Design the pumping rotor: 60,000 rpm, clockwise seen from the inlet, up to 120 °C, in vacuum; 2,000 a year. Heights are from its lower end.

- Shaft: 16 mm collar below; 12.05 h5 seat up to 29.25, to be gripped at all speeds; M10 x 1 nut, 16 across flats, seated at 61.25.
- Four magnet rings, 34 outside, 3.5 high, from 77.25; brittle, so keep them in compression. A fixed 32 mm nut sits above them. A fixed post, with parts up to 25 across, hangs through them down to 70.25.
- Three fixed drag plates, each in two halves, 6 thick, bore 54, from 3, 12.5 and 22, in a 118 chamber. They need smooth discs running 0.5 away, above and below each.
- Six stator rows, also in halves, in 108 rings: four 3 high, bore 62, from 37.25 at 8 pitch; two 5.5 high, bore 52, from 69.25 and 81.75. A blade row runs above each, 1 mm clear.
- A fixed spider starts at 99.25.

Pump 200 L/s of nitrogen downward.

At 107 mm the blade tips run at 336 m/s, so strength for weight decides the material: 7075-T6. A plain 110 mm disc sees about 277 MPa at its bore, and the top blades 124 MPa at their roots. The shrink fit adds to the bore stress, so an overspeed test is needed.

One piece keeps its balance. It is turned with solid rows, then the blades are milled on five axes. Four discs, 2.5 mm thick, serve the drag plates.

The top row has 17 blades at 40 degrees, 10 mm high, for speed. Below it are 27 at 32 degrees, then four rows of 35 at 25 degrees, 3 mm high, for compression. Blades are 0.8 mm thick with 0.4 mm lands, as a feather edge wouldn't survive milling.

The bore is 12 mm, 0.05 under the shaft. The magnet seat is 33.88 mm, 0.12 under the rings, so the rotor squeezes them. A 28 mm recess gives the nut room for a socket.

The part in CadQuery (millimetres):

```python
"""Rotor. Its lower end, from which the brief counts heights, is at z = 6.75 here."""

import math
import cadquery as cq

SPIGOT = 8
TIP, GAP, BLADE_T, BLADE_LAND = 107, 1, 0.8, 0.4
INLET_ROW = dict(high=10, root=50, angle=40, count=17)
UPPER_ROW = dict(high=5, root=56, angle=32, count=27)
LOWER_ROW = dict(high=3, root=66, angle=25, count=35)
UPPER_STATOR = dict(high=5.5, root=56, angle=38, count=32)
LOWER_STATOR = dict(high=3, root=66, angle=32, count=48)
LOWER = 4  # compression stages
STAGES = LOWER * [(LOWER_STATOR, LOWER_ROW)] + [(UPPER_STATOR, UPPER_ROW), (UPPER_STATOR, INLET_ROW)]
STACK_Z = [44 + sum(s["high"] + r["high"] + 2 * GAP for s, r in STAGES[:n]) for n in range(len(STAGES) + 1)]
STATOR_RING = 2
DISC, DISC_T, DISC_PITCH, DISCS, DRAG_HUB = 110, 2.5, 9.5, 4, 44
ROTOR_Z, VENT_RING_Z = SPIGOT - DISC_T / 2, SPIGOT + (DISCS - 1) * DISC_PITCH
SHAFT = 12
RECESS = 28
RECESS_Z = 68
MAGNET = 34
MAGNET_SHRINK = 0.12
MAGNET_Z = 84


def blade_row(tip, high, root, angle, count):
    """Flat blades whose upper edges lead when the row turns clockwise; both edges end in a land."""
    slope, wide = math.tan(math.radians(angle)), BLADE_T / 2 / math.sin(math.radians(angle))
    lean = high / 2 / slope
    edge = lean + wide - BLADE_LAND / slope
    # the seam of the tip cylinder is turned away from the blade
    envelope = cq.Workplane("XY").circle(tip / 2).extrude(2 * high, both=True).rotate((0, 0, 0), (0, 0, 1), 180)
    blade = (
        cq.Workplane("YZ")
        .workplane(offset=root / 2 - 2)
        .polyline([
            (lean - wide, 0), (edge, 0), (edge, BLADE_LAND),
            (wide - lean, high), (-edge, high), (-edge, high - BLADE_LAND),
        ])
        .close()
        .extrude(tip / 2)
        .intersect(envelope)
        .val()
    )
    return cq.Workplane("XY").newObject(
        [blade.rotate(cq.Vector(0, 0, 0), cq.Vector(0, 0, 1), 360 / count * (n + 0.5)) for n in range(count)]
    )


def hub_inside(stator):
    return stator["root"] - 2 * (STATOR_RING + GAP)


def rotor_section():
    """Half section of the hub as (diameter, height) corners."""
    corners = [(SHAFT, ROTOR_Z)]
    for z in (ROTOR_Z + n * DISC_PITCH for n in range(DISCS - 1)):
        corners += [(DISC, z), (DISC, z + DISC_T), (DRAG_HUB, z + DISC_T), (DRAG_HUB, z + DISC_PITCH)]
    top = VENT_RING_Z + DISC_T / 2
    corners += [(DISC, top - DISC_T), (DISC, top)]
    for z, (stator, row) in zip(STACK_Z, STAGES):
        hub, low = hub_inside(stator), z + stator["high"] + GAP
        corners.append((hub, top))
        if row["root"] != hub:  # the inlet row stands on a plain hub
            corners += [(hub, low), (row["root"], low)]
        top = low + row["high"]
        corners.append((row["root"], top))
    seat, chamfer = MAGNET - MAGNET_SHRINK, 0.5
    corners += [(seat + 2 * chamfer, top), (seat, top - chamfer), (seat, MAGNET_Z)]
    corners += [(RECESS, MAGNET_Z), (RECESS, RECESS_Z), (SHAFT, RECESS_Z)]
    return corners


rotor = (
    cq.Workplane("XZ")
    .polyline([(diameter / 2, z) for diameter, z in rotor_section()])
    .close()
    .revolve(360, (0, 0, 0), (0, 1, 0))
)
for z, (stator, row) in zip(STACK_Z, STAGES):
    rotor = rotor.union(blade_row(TIP, **row).translate((0, 0, z + stator["high"] + GAP)))

result = rotor
```
